This is the vessel of a 250 ml laboratory reagent bottle, closed by a screw cap and fitted with a pouring ring. Heights are from the rim.

- 250 ml below the neck, 50 ml spare; volume readable from 62 to 188 ml within 10%.
- Body 70 ± 1 mm; height up to 155 mm; mass up to 235 g.
- Neck thread GL 45: major 44.3 to 45.0, minor 41.6 to 42.3, pitch 4 mm, one start, right-hand. Caps reach 20.6 mm down.
- Mouth 29 to 31 mm. The cap's 20° sealing cone, 29.7 mm across at 2.1 mm down and 31.3 mm at the rim, needs 0.15 mm squeeze on a smooth edge. Its seat needs flat rim from 34 to 35.6 mm.
- The ring's bore is 38.4 mm to 1.2 mm down, then narrows at 30° to 37.6 mm; its foot is 3 mm down. It should be stretched 0.2 mm a side.
- 121 °C steam; 100 °C liquid poured in at 20 °C.
- Moulds are lathe-cut.
- 200,000 a year.

Sudden heat decides the glass: borosilicate 3.3 expands about a third as much as soda-lime. It is blown in a split mould, with a neck ring for thread, collar and bead, then annealed.

A 2.3 mm wall gives a 65.4 mm bore, so 250 ml stands at about 82 mm of the 138 mm height and the brim holds 319 ml. The glass weighs about 205 g. The 4.5 mm base is pushed up 4 mm and stands on three turned ridges, so it does not rock.

The mouth is 30 mm, with a 1.5 mm inner round for the cone and flat rim outside it. The bead is 38.8 mm across, which stretches the ring 0.2 mm a side, and its 30° flank lets the ring pull itself down. The collar starts 22.5 mm below the rim, 1.9 mm clear of the caps.

A lathe-cut mould cannot form ticks, and cut lines start cracks, so the scale is 0.05 mm of printed, fired enamel.

The part in CadQuery (millimetres):

```python
"""Bottle. Here z runs up from the foot it stands on, and the rim is at HEIGHT."""

import math
import cadquery as cq

THREAD_D = 45
NECK_SIZES = {"major": 44.7, "minor": 42}
THREAD_R, ROOT_R = THREAD_D / 2, NECK_SIZES["minor"] / 2
MOUTH_R = 15
BODY_R, HEIGHT = 35, 138
NECK_R, COLLAR_R, COLLAR_Z0, COLLAR_Z1 = 21.5, 24.2, 112, 115.5  # 22.5 clear under the rim; a GL 45 cap reaches 20.6 down
WALL, BASE, PUSH_UP = 2.3, 4.5, 4
BORE_R = BODY_R - WALL
THREAD_Z1 = 133
LEDGE_Z = 134
BEAD_R, BEAD_H, BEAD_EDGE, GROOVE_R, FLANK = 19.4, 1.2, 0.8, 18.7, 30  # holds the pouring ring
MOUTH_EDGE = 1.5  # the round on which the lip seals
STIPPLE_R, STIPPLE_PITCH, RIDGE_W, RIDGE_CREST, RIDGE_H = 22.5, 2, 1.5, 0.5, 0.2
MARKS_ML, LONG_EVERY_ML = range(50, 201, 25), 50
SCALE_TURN, LONG_TICK, SHORT_TICK = -91.5, 24, 12  # degrees round the body
TICK_W, ENAMEL = 0.5, 0.05


def tan(degrees):
    return math.tan(math.radians(degrees))


RIDGE = [(-RIDGE_W / 2, RIDGE_H), (-RIDGE_CREST / 2, 0), (RIDGE_CREST / 2, 0), (RIDGE_W / 2, RIDGE_H)]
BOTTLE_OUTSIDE = [
    (0, PUSH_UP), (9, PUSH_UP, 25), (17.5, RIDGE_H, 8),  # pushed-up base
    *[(STIPPLE_R + row * STIPPLE_PITCH + across, z, 1) for row in (-1, 0, 1) for across, z in RIDGE],  # standing ring
    (30.6, RIDGE_H, 6.5), (BODY_R, 14, 60),  # heel
    (BODY_R, 84, 18), (29.5, 90.5, 3), (29, 93.5, 6), (NECK_R, 102.3, 14),  # stepped shoulder
    (NECK_R, COLLAR_Z0, 1), (COLLAR_R, COLLAR_Z0 + 1.2, 1.5), (COLLAR_R, COLLAR_Z1 - 0.3, 1),  # collar
    (THREAD_R, COLLAR_Z1, 1), (THREAD_R, THREAD_Z1), (ROOT_R, LEDGE_Z, 1),  # thread
    (GROOVE_R, LEDGE_Z, 1), (GROOVE_R, HEIGHT - BEAD_H - (BEAD_R - GROOVE_R) / tan(FLANK), 1.5),  # groove
    (BEAD_R, HEIGHT - BEAD_H, 1), (BEAD_R, HEIGHT, BEAD_EDGE),  # bead
]
BOTTLE_INSIDE = [
    (0, PUSH_UP + BASE), (10, PUSH_UP + BASE, 28), (19.5, RIDGE_H + BASE, 8), (28, RIDGE_H + BASE, 4), (BORE_R, 17, 40),
    (BORE_R, 82.5, 18), (18, 100, 16), (17, 114, 40), (MOUTH_R, 126, 30), (MOUTH_R, HEIGHT, MOUTH_EDGE),
]


def section(profile):
    """The half section through the points of a profile, with its corners rounded."""
    points = [point[:2] for point in profile]
    sketch = cq.Sketch().polygon(points + points[:1])
    for r, z, radius in (point for point in profile if len(point) == 3):
        sketch = sketch.reset().vertices(cq.selectors.NearestToPointSelector((r, z, 0))).fillet(radius)
    return sketch.reset()


def turned(profile):
    """The solid of revolution of a profile about the bottle's axis."""
    return cq.Workplane("XZ").placeSketch(section(profile)).revolve(360, (0, 0, 0), (0, 1, 0))


def levels(millilitres):
    """The heights at which these volumes stand in the straight part of the body."""
    middle = HEIGHT / 2
    room = turned(BOTTLE_INSIDE + [(0, HEIGHT)])
    below = room.intersect(cq.Workplane("XY").circle(BODY_R).extrude(middle)).val().Volume()
    return [middle + (1000 * ml - below) / (math.pi * BORE_R**2) for ml in millilitres]


def graduation():
    """A tick every 25 ml and their spine, each as the height of its middle, its height and its degrees round the body."""
    ticks = levels(MARKS_ML)
    spine = ((ticks[0] + ticks[-1]) / 2, ticks[-1] - ticks[0], math.degrees(TICK_W / BODY_R))
    return [*[(z, TICK_W, SHORT_TICK if ml % LONG_EVERY_ML else LONG_TICK) for ml, z in zip(MARKS_ML, ticks)], spine]


bottle = turned(BOTTLE_OUTSIDE + BOTTLE_INSIDE[::-1])
# The scale is a film of fired enamel on the smooth wall: a cut line would start cracks
for z, high, arc in graduation():
    line = (
        cq.Workplane("XZ")
        .moveTo(BODY_R, z)
        .rect(2 * ENAMEL, high)
        .revolve(arc, (0, 0, 0), (0, 1, 0))
        .rotate((0, 0, 0), (0, 0, 1), SCALE_TURN)
    )
    bottle = bottle.union(line)

result = bottle
```
